- Holds a micro servo down in its pocket in a drone's tail, and closes the skin round it. The servo must be replaceable.
- Datum: the servo's output shaft, at the top of its case; x toward the case's far end, z outward.
- Case: 23 x 12 mm, centred at x = 5.5. Lugs: 32 x 12 mm, upper face at z = −2.3, holes at x −8.5 and 19.5.
- Gear head: 4.5 mm high, 11.6 mm across round the shaft, with a 5.6 mm lobe at x = 6.4.
- The servo's arm turns above z = 5; the screw of its link ball, 8.5 mm from the shaft, reaches down to z = 3.7.
- The tail is solid round the pocket over 42 x 17.4 mm, centred at x = 8, except for a lead channel 5 mm wide that runs out to x = 20.5.
- The bezel's recess in the tail: 39.3 x 14.7 mm, centred at x = 8, floor at z = −2.3.
- A stalled servo pulls its arm sideways with 24 N, 12 mm above the case.
- 200 a year, two per drone; outdoors.

The pull at the arm tries to tip the servo out of its pocket, so the bezel has to press on both lugs. I make it a frame, 39 x 14.4 mm, whose underside lies on the lugs at z = −2.3. It is 3.6 mm thick in all, with a 1.2 mm plate over the case, and its top at z = 1.3 stays 2.4 mm under the link ball's screw.

Inside, it clears the case by 0.15 mm a side, and the opening follows the gear head with the same play.

One screw uses the lug's own hole at x = −8.5. The other can't: the hole at 19.5 stands over the lead channel. I move that screw to x = 24, beyond the lug, where it bites in solid material and the frame still holds the lug. Both pass through 2.4 mm holes. Their heads, 1.8 mm high, end at z = 3.1, which leaves 0.6 mm under the link ball's screw.

The recess's floor is level with the lugs, so a flat underside would land on the tail and leave no squeeze for the servo. I raise the underside by 0.3 mm, to z = −2.0, and leave only a pad on each lug and a heel beyond x = 26 at z = −2.3. The first screw pulls its pad straight down on the lug. The second stands 2.5 mm from the other lug's end and 2 mm from the heel, so that lug gets 2 / 4.5, or 44%, of its pull, and the heel keeps the frame from tipping.

It is printed solid in PETG on its outer face, in 0.1 mm layers, so the visible side comes out flat.

The model, in FreeCAD:

```python
"""Servo bezel."""

import FreeCAD as App
import Part
from FreeCAD import Vector

FIT = 0.3
SERVO = (23, 12, 22.5)
SERVO_X = 5.5
SERVO_LUGS, LUG_PITCH = 32, 28
LUG_Z = (-4.5, -2.3)
RELIEF, HEEL_X = 0.3, 26  # the underside clears the tail, up to a heel beyond the outer screw
COVER_THICK, BEZEL, BEZEL_X, BEZEL_SCREWS = 1.2, (39, 14.4), 8, (SERVO_X - LUG_PITCH / 2, 24)


def block(xs, ys, zs):
    return Part.makeBox(*(abs(b - a) for a, b in (xs, ys, zs)), Vector(min(xs), min(ys), min(zs)))


def about(size, centre=0):
    return centre - size / 2, centre + size / 2


def gear_head(height, grow=0):
    head = Part.makeCylinder(5.8 + grow, height)
    return head.fuse(Part.makeCylinder(2.8 + grow, height, Vector(6.4, 0, 0))).removeSplitter()


bezel = block(about(BEZEL[0], BEZEL_X), about(BEZEL[1]), (LUG_Z[1], COVER_THICK + 0.1))
bezel = bezel.makeFillet(2, [e for e in bezel.Edges if e.BoundBox.ZLength > 1])
bezel = bezel.cut(block((BEZEL_X - BEZEL[0], HEEL_X), about(2 * BEZEL[1]), (LUG_Z[1] - 1, LUG_Z[1] + RELIEF)))
bezel = bezel.fuse(block(about(SERVO_LUGS, SERVO_X), about(SERVO[1]), (LUG_Z[1], 0)))  # pads that press on the lugs
bezel = bezel.removeSplitter()
bezel = bezel.cut(block(about(SERVO[0] + FIT, SERVO_X), about(SERVO[1] + FIT), (-5, 0.1)))
bezel = bezel.cut(gear_head(5, 0.15))
for x in BEZEL_SCREWS:
    bezel = bezel.cut(Part.makeCylinder(1.2, 10, Vector(x, 0, -5)))

result = bezel.removeSplitter()
Part.show(result)
```
